- Carries a rubber buffer that ends the shoulder's travel on a robot arm. Two per arm, 3,000 a year.
- Datum: the flat face of the turret casting, solid aluminium A356-T6 about 58 mm thick behind it.
- Buffer: a sleeve 40 mm outside, 21 mm bore, 23 mm long, standing on that face. It must not work its way off.
- The arm's lug strikes the buffer from the side, between 3 and 23 mm above the face, 104.5 mm from the shoulder's axis.
- The arm passes over the stop 26 mm above the face.
- The drive can push with 1,250 N m, so 12 kN at the lug. A full-speed crash hits harder; then the stop may be replaced, but it must not break away. An 8 mm hole behind the pin is available for driving it out.

At full drive torque the lug pushes with 12 kN, centred 13 mm above the face. On a 22 mm pin that gives 12,000 × 13 / 1,045 = 150 MPa in bending. A crash is worse, so I use 42CrMo4, hardened and tempered. At a yield of about 750 MPa it takes some 60 kN before it bends, and it bends before it breaks.

The soft part is the aluminium round it. Pressed 42 mm deep, the pin loads the mouth of its seat with about 76 MPa at 12 kN. At 22 mm deep that would be nearly 190 MPa, close to what the casting bears.

The shank is turned and ground to one diameter, 0.04 mm larger than its seat, so it holds by its grip alone and can be driven out from behind. The buffer's 21 mm bore stretches over it. A head 24 mm across and 2 mm high keeps the buffer on, and brings the top to 25 mm, just under the passing arm.

CAD program (OpenSCAD, mm):

```openscad
// J2 stop pin.

$fn = 96;

LEAD_IN = 0.5;

BUMPER_HEIGHT = 23;
STOP_PIN = 22;
J2_STOP_SEAT = 42;

HEAD = STOP_PIN + 2;
HEAD_HEIGHT = 2;
HEAD_LEAD_IN = (HEAD - STOP_PIN) / 2 / 3;  // a third of the narrow shoulder

// z = 0 is the mouth of its seat; the low head keeps the buffer on.
module stop_pin(seat) {
    r = STOP_PIN / 2;
    head_r = HEAD / 2;
    top = BUMPER_HEIGHT + HEAD_HEIGHT;

    rotate_extrude()
        polygon([
            [0, -seat],
            [r - LEAD_IN, -seat],
            [r, -seat + LEAD_IN],
            [r, BUMPER_HEIGHT],
            [head_r - HEAD_LEAD_IN, BUMPER_HEIGHT],
            [head_r, BUMPER_HEIGHT + HEAD_LEAD_IN],
            [head_r, top - LEAD_IN],
            [head_r - LEAD_IN, top],
            [0, top]
        ]);
}

stop_pin(J2_STOP_SEAT);
```
